An encoder housing has a spare lead outlet in its narrow top face. When the outlet isn't used, this piece closes it to IP55.

What it must suit, measured from the outlet's middle:
- Outlet: a slot 14 mm long and 4 mm wide.
- Two M3 threads, 13.3 mm to each side along the slot. The screws have 5.6 mm heads with spring washers.
- Top face: 56 mm long; it reaches 5.8 mm to one side of the slot's middle and 5.2 mm to the other.
- Between piece and housing lies a 1 mm nitrile gasket of the same outline, to be squeezed to 0.8 mm along its whole length. That takes about 1 MPa.
- Dust, oil mist, 100 °C, in view on the finished motor.

4,000 a year.

With only two screws, 26.6 mm apart, the piece has to be stiff enough to squeeze the gasket at mid-span, right over the outlet. That sets the thickness. At 1 MPa on a 9.6 mm width, 2 mm steel bows about 0.05 mm, a quarter of the 0.2 mm squeeze. A 1 mm sheet would bow eight times as far, 0.38 mm, and the gasket would not seal.

So it is a flat blank of DC01, laser cut, tumbled to take off the burrs, and painted against rust.

The outline is 39 x 9.6 mm with 2 mm corners. The width leaves 0.4 mm at the nearer edge of the top face. The length carries the gasket 6.2 mm past each screw. Holes of 3.4 mm clear the M3 screws.

The model, in build123d:

```python
"""Outlet strip."""

from build123d import *

CLEAR = {2.5: 2.7, 3: 3.4, 4: 4.5, 5: 5.5, 6: 6.6, 10: 11}  # clearance holes
STRIP_L = 39
STRIP_W = 9.6
STRIP_T = 2
STRIP_R = 2
STRIP_SCREWS = 26.6
STRIP_HOLES = [(0, -STRIP_SCREWS / 2), (0, STRIP_SCREWS / 2)]
length = STRIP_W
width = STRIP_L
radius = STRIP_R
thickness = STRIP_T
holes = STRIP_HOLES
hole_d = CLEAR[3]
window_d = 0

with BuildPart() as piece:
    with BuildSketch():
        RectangleRounded(length, width, radius)
        if holes:
            with Locations(*holes):
                Circle(hole_d / 2, mode=Mode.SUBTRACT)
        if window_d:
            Circle(window_d / 2, mode=Mode.SUBTRACT)
    extrude(amount=thickness)

result = piece.part
```
